A hinged door on a laboratory machine needs a clear filling, so that people can watch a robot at work without touching it. The door's aluminium frame is 353 × 625 mm outside, with a groove 5.5 mm wide and 8 mm deep all round its inner edge; opposite groove floors are 305 and 577 mm apart. The door gets slammed and leaned on with up to 100 N, the room may change by 25 °C, and 20 are needed a year.

Slamming and leaning decide the material. Polycarbonate bends where acrylic or plain glass would crack, so the pane is 5 mm polycarbonate sheet, which enters the 5.5 mm groove freely.

It is routed to 304 × 576 mm, 0.5 mm short of the groove's floor on every side. Polycarbonate grows more than aluminium: over 25 °C the long side gains about 0.6 mm on the frame, and there is 1 mm in all. Without that gap the pane would bow.

Each edge still sits 7.5 mm deep. A push of 100 N at the middle bows the pane by roughly 5 mm, which draws its edges in by only a few tenths, so it can't spring out.

It has no holes or screws, which would start cracks. The price is 0.5 mm of play across the groove, so the pane may rattle when the door is slammed.

The model, in build123d:

```python
"""Narrow pane."""

from build123d import *

WIDTH = 1624
BAR = 40
HALF = BAR / 2
BASE_TOP = 690
SPACER_T = 10
DECK_T = 15
DECK_UNDER = BASE_TOP + SPACER_T
DECK = DECK_UNDER + DECK_T
POST_X = WIDTH / 2 - HALF
IN_X = POST_X - HALF
MID_RAIL = 1366
MID_POST_X = 394
NARROW_BAY = IN_X - MID_POST_X - HALF
DOOR_GAP = 2.5
DOOR_CLEAR = 3
RIM_W = 32
GROOVE = 8
PANE_T = 5
NARROW_DOOR = (NARROW_BAY - 2 * DOOR_GAP, MID_RAIL - HALF - DECK - 2 * DOOR_CLEAR)


def pane(width, height):
    inset = RIM_W - GROOVE + 0.5
    with BuildPart() as piece:
        Box(width - 2 * inset, height - 2 * inset, PANE_T)
    return piece.part


result = pane(*NARROW_DOOR)
```
